A spraying drone carries its two batteries on a lid that closes the 160 mm round opening in its top deck, above live 50 V terminals; 200 lids are needed a year. From the opening's centre, six M3 threaded posts stand under the deck on an 87 mm radius, 60° apart with the first on the x axis, and two battery straps, 20 mm wide and 1.2 mm thick, pass down at x = ±38, y = ±60 and run across beneath the lid, inside the opening. The batteries weigh 2.4 kg, rest on a 150 × 110 mm pad and press down with up to 46 N in a hard climb, outdoors in rain and spray.

The lid lies over live terminals, so I want an insulating sheet: phenolic laminate, 2 mm thick, routed in one flat cut. Treated as a plain disc held at the screw circle, 46 N spread over it gives 1.24 × 0.0019 MPa × 87² / 2² = 4.5 MPa, which leaves ample room for the slots.

The diameter is 182 mm. That overlaps the opening by 11 mm all round and leaves 2.3 mm of sheet outside the six 3.4 mm screw holes.

Strap slots are 24 × 3 mm, so a 20 mm strap threads through easily. Their outer corners lie 79 mm from the centre, just inside the 80 mm edge of the opening, so the strap does not get trapped on the deck. There are only four slots, at y = ±60. A third pair at y = 0 would carry no strap, and each would be a 24 × 3 mm hole in the insulation above the live terminals, with only the pad over it to keep out rain and spray.

CAD program (OpenSCAD, mm):

```openscad
// Cover.

$fn = 96;

CLEAR_3 = 3.4;
SHEET = 2;
COVER_D = 182;
COVER_SCREW_R = 87;
STRAP_X = 38;
STRAP_SLOT_Y = 60;
STRAP_SLOT = [24, 3];

module circle_of(radius, count, start = 0) {
    for (i = [0 : count - 1])
        rotate(start + 360 * i / count)
            translate([radius, 0])
                children();
}

module slot(size) {
    hull()
        for (side = [-1, 1])
            translate([side * (size[0] - size[1]) / 2, 0])
                circle(d = size[1]);
}

module cover() {
    linear_extrude(height = SHEET)
        difference() {
            circle(d = COVER_D, $fn = 360);
            circle_of(COVER_SCREW_R, 6)
                circle(d = CLEAR_3);
            for (x = [-STRAP_X, STRAP_X], y = [-STRAP_SLOT_Y, STRAP_SLOT_Y])  // only where a strap passes
                translate([x, y])
                    slot(STRAP_SLOT);
        }
}

cover();
```
